Two AA cells lie side by side in a toy, pointing opposite ways. At one end of their bay this contact joins them in series.

Heights are from the cells' axes, which are 14.8 mm apart.
- The bay's end wall is 1.5 mm thick. Its lower edge is at −3, with a 1 mm slot below it. The contact is slid on sideways by hand, before the bay is closed.
- At one cell a conical spring, 6 mm across its foot and centred at +0.4, is soldered to the contact's face.
- At the other cell the pip touches the contact. A plastic shoulder begins at +3.2 there and must stay clear.
- Current: 0.5 A on average, about 1.5 A as the motor starts.
- No screws, no glue. 100,000 a year.

The wall itself can hold the contact. Each end is a 6 mm wide clip that runs down behind the wall, round its lower edge and up its face, so it grips 1.5 mm of plastic and sits captive in the slot. Bent square, with a gap of 1.5 mm, the clips would only touch the wall. So each is bent 3° too far, which brings the top of its face in by 0.3 to 0.4 mm, and it springs onto the plastic. The program draws the clips in this free shape, before they are slid on.

Phosphor bronze strip of 0.25 mm springs, solders well and can be blanked and bent in one tool. The inside bends have a 0.5 mm radius, twice the thickness. If the strip passed only 0.1 mm below the wall, they would foul its square lower corners: they would leave 1.1 mm there for 1.5 mm of plastic. So the strip passes 0.5 mm below the edge, and the bends end where the wall begins. Its underside is at −3.75, still 0.25 mm above the slot's floor.

The two faces differ in height. The one with the spring rises to +4.8, which gives the 6 mm coil a full seat. The other stops at +2.6, below the shoulder.

Behind the wall a bar 2.5 mm high joins the clips. Over the 9 mm between them its resistance is about 0.11 × 9 / (2.5 × 0.25) = 1.6 mΩ, so even 1.5 A loses under 3 mV. A wider bar would gain nothing.

The part in OpenSCAD (millimetres):

```openscad
// Bridge contact.

$fn = 96;

BAY_SILL = -3;
BAY_WALL = 1.5;
CELL_Y = 7.4;
STRIP_T = 0.25;
STRIP_W = 6;
STRIP_R = 0.5;
BRIDGE_TOP = 1;
// the end that meets a cell's pip, and the end with the spring
PLUS = 0;
MINUS = 1;
FACE_TOP = [2.6, 4.8];  // PLUS, MINUS
BRIDGE_W = 2.5;
// each clip is bent so many degrees too far, and springs onto the bay's end wall
CLIP_GAP = BAY_WALL;
CLIP_FREE = 3;

function arc(centre, r, from, to, steps = $fn / 4) =
    [for (i = [0:steps]) let (a = from + (to - from) * i / steps)
        centre + r * [cos(a), sin(a)]];

function reversed(points) = [for (i = [len(points) - 1:-1:0]) points[i]];

// A line along a contact before it is slid on, so far outside its middle, as (into the bay, up) with its bends:
// down behind the end wall, round its edge, and up its face.
function strip_path(top, pole, out) =
    let (
        back = -CLIP_GAP - STRIP_T / 2,
        r = STRIP_R + STRIP_T / 2,
        up = FACE_TOP[pole],
        // leans in from the wall's lower edge
        face = [STRIP_T / 2 - (up - BAY_SILL) * tan(CLIP_FREE), up]
    )
    concat(
        [[back - out, top]],
        // the bends lie below the wall's square corners
        arc([back + r, BAY_SILL], r + out, 180, 270),
        arc([STRIP_T / 2 - r / cos(CLIP_FREE), BAY_SILL], r + out, 270, 360 + CLIP_FREE),
        [face + out * [cos(CLIP_FREE), sin(CLIP_FREE)]]
    );

module contact_strip(top, pole, at) {
    translate([0, 0, at - STRIP_W / 2])
        linear_extrude(height = STRIP_W)
            polygon(concat(
                strip_path(top, pole, STRIP_T / 2),
                reversed(strip_path(top, pole, -STRIP_T / 2))
            ));
}

module bridge() {
    union() {
        contact_strip(BRIDGE_TOP, MINUS, -CELL_Y);
        contact_strip(BRIDGE_TOP, PLUS, CELL_Y);
        translate([-CLIP_GAP - STRIP_T, BRIDGE_TOP - BRIDGE_W, -CELL_Y])
            cube([STRIP_T, BRIDGE_W, 2 * CELL_Y]);
    }
}

bridge();
```
